The litter basket of our drone has a pointed front, and a sliding gate closes its upper half. This part is the threshold on which the gate lands.

Everything at the front follows a V that falls back 16 degrees on each side. Datum is the point of the V on the front of the basket's lower bow plate, at that plate's top edge. The bow plate is 1.5 mm aluminium and supports the threshold from below. The gate is 3 mm thick, weighs 11 N, and its front has its point 16 mm forward. The aluminium basket sides stand 386 mm apart. Against each of them a gate runner, 20 mm wide, stands on the threshold from 26 to 58 mm aft of the datum.

The bin's lip has its inner point 39 mm forward, rounded to 55 mm. The basket lifts straight up past it, with 2 mm of play. Sea water; 20 a year.

The threshold closes the step between bow plate and gate, carries the runners' feet and has to be welded to thin aluminium. A flat V of 5052 sheet, laser cut, does all three.

It is 3.04 mm thick, stiffer than the 1.5 mm plate below, so it also straightens that plate's top edge. It spans the full 386 mm between the sides.

Measured fore and aft the strip is 38 mm wide. Its rounded point stands 28 mm forward of the datum, so the gate lands at least 12 mm behind the front edge. At the sides the V has fallen back 55 mm, and the strip covers 25 to 63 mm aft, which puts each runner foot on metal.

The point is rounded to 60 mm, close to the lip's own curve. About 9 mm stays open to the lip, which lets the basket rise with its play. That gap is wide enough for small litter, and it is the price of a basket that lifts straight out.

The model, in FreeCAD:

```python
"""Sill. Tops the basket's bow, just behind and under the bin's lip; the gate shuts on it.

The brief's datum lies at x 0, y -412, z 299.96; y points aft and z up."""

import FreeCAD as App
import Part
from FreeCAD import Vector
from math import cos, radians, sin, tan

LIGHT = 1.52
HEAVY = 3.04
BIN_WALL = 5
BIN_HALF = 230
BIN_V = 16
BIN_STEM_R = 60
BIN_INSIDE = BIN_HALF - BIN_WALL
GUIDE_W = 25.4
BASKET_PLAY = 5
BASKET_HALF = BIN_INSIDE - GUIDE_W - BASKET_PLAY
BASKET_INSIDE = BASKET_HALF - LIGHT
SILL_Z, SILL_STEM, SILL_W = 303, 442, 38


def slope(angle):
    return tan(radians(angle))


def vee(stem, half):
    """Five points of a bow that is pointed like the bin's, with its stem rounded."""
    touch = BIN_STEM_R * sin(radians(BIN_V))
    nose = BIN_STEM_R / cos(radians(BIN_V)) - BIN_STEM_R - stem
    left, start, end, right = [
        Vector(x, abs(x) * slope(BIN_V) - stem, SILL_Z) for x in (-half, -touch, touch, half)
    ]
    return [left, start, Vector(0, nose, SILL_Z), end, right]


def bow(points):
    """The edges through a vee's points: a side, the round stem, a side."""
    left, start, nose, end, right = points
    return [
        Part.LineSegment(left, start).toShape(),
        Part.Arc(start, nose, end).toShape(),
        Part.LineSegment(end, right).toShape(),
    ]


front = vee(SILL_STEM, BASKET_INSIDE)
back = vee(SILL_STEM - SILL_W, BASKET_INSIDE)[::-1]
outline = Part.Wire(
    bow(front)
    + [Part.LineSegment(front[-1], back[0]).toShape()]
    + bow(back)
    + [Part.LineSegment(back[-1], front[0]).toShape()]
)
sill = Part.Face(outline).extrude(Vector(0, 0, -HEAVY))

result = sill
Part.show(result)
```
